A hatch latch's handle pulls this shaft outward, and a bar on its far end grips the frame. Sizes in mm, from the head end with the handle folded.

- Handle fork: slot 10.2 wide; pressed cross pin of 3, at 3.2, set 0.7 off the axis.
- Guide: 9.65 bore, from 13 to 36. The shaft slides 4.3 inward and 0.65 outward, and turns.
- O-ring 6.7 × 1.8, sealing within the guide at every position.
- Spring washer, 2 thick, its front face at 36.65. A pressed 2.5 pin behind it takes 200 N.
- Bar 4 thick, hole 9.73 with flats 8.1 apart, between two 3/8-16 jam nuts 5.6 thick. The bar's front face is set anywhere from 47.8 to 61, and must not turn on the shaft.
- Bar moment 4.6 N m.
- Salt water. 20,000 a year. Length up to 85.

A 3/8-16 thread and a 9.65 mm guide both suit bright 3/8 inch bar, so the shaft keeps the bar's own 9.525 mm surface. It is 316, turned, with the flats milled and both pin holes reamed in a jig that locates on a flat.

At 77.5 mm long, it takes the bar at its deepest setting with the outer nut fully on. Thread starts at 41.5 mm, behind the retaining pin. The flats are 7.9 mm apart, at full depth from 46 mm, and key the bar at every setting. Bending at the thread root is 4,600 / 42 = 110 MPa.

The seal's groove is centred at 18.5 mm, so the ring stays inside the guide through the whole slide. Its 6.75 mm floor gives 19% squeeze. The head is smooth with a 0.5 mm round, so the O-ring goes on from that end and never crosses the thread.

CAD program (CadQuery, mm):

```python
"""Shaft."""

import cadquery as cq

INCH = 25.4
PROUD, EDGE = 0.5, 0.5
PIVOT_Z = 3.2
PIVOT_OFFSET = 0.7  # off the shaft's axis: the crotch clears the head's near edge and stops on its far one
PIN_D = 3
SHAFT_D = 3 / 8 * INCH
SHAFT_AF = 7.9
SHAFT_L = 77.5
SHAFT_CHAMFER = 1
FLAT_Z = 46
FLAT_RUNOUT = 4
SEAL_Z = 18.5
SEAL_GROOVE_D = 6.75
SEAL_GROOVE_W = 2.4
KEEP_D = 2.5
KEEP_Z = 39.4


def ring_of(outer_d, bore_d, height):
    return cq.Workplane("XY").circle(outer_d / 2).circle(bore_d / 2).extrude(height)


flats = (
    cq.Workplane("XZ")
    .pushPoints([(s * (SHAFT_AF / 2 + FLAT_RUNOUT), FLAT_Z + SHAFT_L / 2) for s in (1, -1)])
    .slot2D(SHAFT_L + 2 * FLAT_RUNOUT, 2 * FLAT_RUNOUT, 90)
    .extrude(SHAFT_D, both=True)
)

cross_holes = (
    cq.Workplane("YZ")
    .moveTo(-PIVOT_OFFSET, PIVOT_Z)
    .circle(PIN_D / 2)
    .moveTo(0, KEEP_Z + PROUD)
    .circle(KEEP_D / 2)
    .extrude(SHAFT_D, both=True)
)

shaft = (
    cq.Workplane("XY")
    .circle(SHAFT_D / 2)
    .extrude(SHAFT_L)
    .faces("<Z")
    .edges()
    .fillet(EDGE)
    .faces(">Z")
    .edges()
    .chamfer(SHAFT_CHAMFER)
    .cut(ring_of(2 * SHAFT_D, SEAL_GROOVE_D, SEAL_GROOVE_W).translate((0, 0, SEAL_Z - SEAL_GROOVE_W / 2)))
    .cut(flats)
    .cut(cross_holes)
)

result = shaft
```
